A 6 mm signal cable leaves the top of a robot's forearm through a socket, and this housing carries the socket. It sits in a round recess 64 mm across, over a 20 mm cable hole, on four M4 threads on a 52 mm circle. The socket screws in from above with an M12x1.5 thread 8 mm long, sealed by an O-ring on a flat face, and the cable needs at least 20 mm of straight rise from the recess to the socket's end. With its plug, the socket stands 34 mm above the housing and may be knocked sideways with 200 N; the place is hosed down, and 1,000 are made a year.

Everything about this piece is round, so it is turned from 6061-T6 bar, drilled in a jig and anodised against water.

The height follows from the cable: 30 mm overall, less the 8 mm of the socket's thread, leaves 22 mm of rise. The top is 7 mm thick, which gives the M12x1.5 thread more than four turns, and its flat outer face takes the O-ring. Below it the inside opens to 32 mm, which leaves 13 mm round the cable.

A 62 mm flange, 4 mm thick, drops into the recess with 1 mm all round. Its underside is set in liquid gasket, all round between the bore and the screw holes; without it, the hose's water would run under the flange into the cable hole. The body is 40 mm across, which leaves 2.5 mm beside the 7 mm screw heads. A knock at the plug's top acts 64 mm up: 200 × 64 = 12,800 N mm on a 40/32 mm tube with a modulus of 3,700 mm³, or 3.5 MPa. The 4 mm wall is thus far stronger than the plug.

CAD program (OpenSCAD, mm):

```openscad
// Outlet pot.

$fn = 96;

LEAD_IN = 0.5;
CLEAR_M4 = 4.5;
POT_D = 40;
POT_H = 30;
POT_FLANGE = [62, 4];  // diameter, thickness
POT_BORE = POT_D - 8;
POT_TOP = 7;
SCREW_CIRCLE = 52;
SOCKET_D = 12;  // M12 x 1.5, at the major diameter
eps = 0.01;

// The half section that the pot is turned from: (radius, z)
module half_section() {
    c = LEAD_IN;
    flange_r = POT_FLANGE[0] / 2;
    flange_t = POT_FLANGE[1];
    polygon([
        [POT_BORE / 2 + c, 0],
        [flange_r - c, 0],
        [flange_r, c],
        [flange_r, flange_t - c],
        [flange_r - c, flange_t],
        [POT_D / 2, flange_t],
        [POT_D / 2, POT_H - c],
        [POT_D / 2 - c, POT_H],
        [SOCKET_D / 2, POT_H],
        [SOCKET_D / 2, POT_H - POT_TOP],
        [POT_BORE / 2, POT_H - POT_TOP],
        [POT_BORE / 2, c]
    ]);
}

module screw_holes() {
    for (angle = [45 : 90 : 315])
        rotate([0, 0, angle])
            translate([SCREW_CIRCLE / 2, 0, -eps])
                cylinder(d = CLEAR_M4, h = POT_FLANGE[1] + 1);
}

difference() {
    rotate_extrude() half_section();
    screw_holes();
}
```
